Please design the door that closes a battery bay in the side of our camera dolly. Take the middle of the bay's opening as datum. The opening is 103 mm wide and 70.6 mm high, in a flat 4 mm side plate. Above and below it, 42 mm from the middle, the plate has an M4 thread for a thumb screw with a 14 mm head. A foam pad, 80 x 40 x 8 mm, is stuck to the door's inside. It presses the 1.25 kg pack onto its contacts, and in hard cornering the pack pushes back with about 10 N.

The plate's lower edge is 52 mm under the middle, and a heat sink ends 65 mm to one side. Crews open the door by hand many times a day, on dry sets. We need 200 a year.

The door only has to cover the opening and hold a foam pad against a 10 N push, so a flat plate does it. I cut it by laser from 2 mm 5052 sheet, which needs no tooling for 200 a year, and anodise it black.

At 122 x 100 mm it laps the opening by 9.5 mm at each side and 14.7 mm above and below. That leaves 4 mm to the heat sink and 2 mm to the plate's lower edge. The two 4.5 mm holes lie on the vertical centre line, 42 mm from the middle. They are 8 mm from the door's edge, so the 14 mm screw heads stay inside the outline.

The corners have a 5 mm radius because hands handle the door all day. It is the same either way up and left or right, so any door fits any bay.

CAD program (build123d, mm):

```python
"""Battery door. Lies flat with its outer face up, Y being the height"""

import math
from build123d import *

THIN = 2
DOOR = (122, 100)
DOOR_SCREW_Z = 42
CLEAR = {3: 3.4, 4: 4.5, 5: 5.5, 6: 6.6, 8: 9}
X, Y, Z = Vector(1, 0, 0), Vector(0, 1, 0), Vector(0, 0, 1)
SIDES = (1, -1)


def at(point, way=Z, across=None):
    """A place at point whose Z runs along way, and whose X along across."""
    return Location(Plane(point, x_dir=across or (Y if abs(way.X) > 0.9 else X), z_dir=way))


def rect(a0, a1, b0, b1, radius=0):
    return [(a0, b0, radius), (a1, b0, radius), (a1, b1, radius), (a0, b1, radius)]


def centred(size, radius=0, middle=(0, 0)):
    return rect(middle[0] - size[0] / 2, middle[0] + size[0] / 2, middle[1] - size[1] / 2, middle[1] + size[1] / 2, radius)


def outline(plane, corners):
    """A sketch through corners (a, b), or (a, b, radius) where one is rounded."""
    corners = [c for k, c in enumerate(corners) if math.dist(c[:2], corners[k - 1][:2]) > 1e-6]
    points, runs = [Vector(*c[:2]) for c in corners], []
    for k, corner in enumerate(corners):
        here, radius = points[k], corner[2] if len(corner) > 2 else 0
        back, on = (points[k - 1] - here).normalized(), (points[(k + 1) % len(points)] - here).normalized()
        half = math.radians(back.get_angle(on)) / 2
        reach = radius / math.tan(half)
        runs.append((here + back * reach, here + (back + on).normalized() * (radius / math.sin(half) - radius), here + on * reach) if radius else (here,))
    with BuildSketch(plane) as sketch:
        with BuildLine():
            for before, run in zip(runs[-1:] + runs, runs):
                if (run[0] - before[-1]).length > 1e-6:
                    Line(before[-1], run[0])
                if len(run) == 3:
                    ThreePointArc(*run)
        make_face()
    return sketch.sketch


def pad(plane, corners, start, end, mode=Mode.ADD):
    extrude(outline(plane.offset(start), corners), end - start, dir=plane.z_dir, mode=mode)


def spin(profile, mode=Mode.ADD):
    """Revolves corners (radius, z) about Z."""
    revolve(outline(Plane.XZ, profile), Axis.Z, mode=mode)


def sink(flank, points, out):
    """Cuts a hole of flank (radius, depth) at each point of a face that looks along out."""
    with BuildPart(mode=Mode.PRIVATE) as cutter, Locations(Location()):
        spin([(0, 0), *[(r, -depth) for r, depth in flank], *([(0, -flank[-1][1])] if flank[-1][0] else [])])
    add([at(point, out) * cutter.part for point in points], mode=Mode.SUBTRACT)


def drill_point(diameter, depth):
    return [(diameter / 2, depth), (0, depth + diameter / 2 / math.tan(math.radians(70)))]


def drilled(diameter, points, out, depth, blind=False):
    sink([(diameter / 2, 0), *(drill_point(diameter, depth) if blind else [(diameter / 2, depth)])], points, out)


with BuildPart() as part:
    pad(Plane.XY, centred(DOOR, 5), 0, THIN)
    drilled(CLEAR[4], [(0, side * DOOR_SCREW_Z, THIN) for side in SIDES], Z, THIN)

result = part.part
```
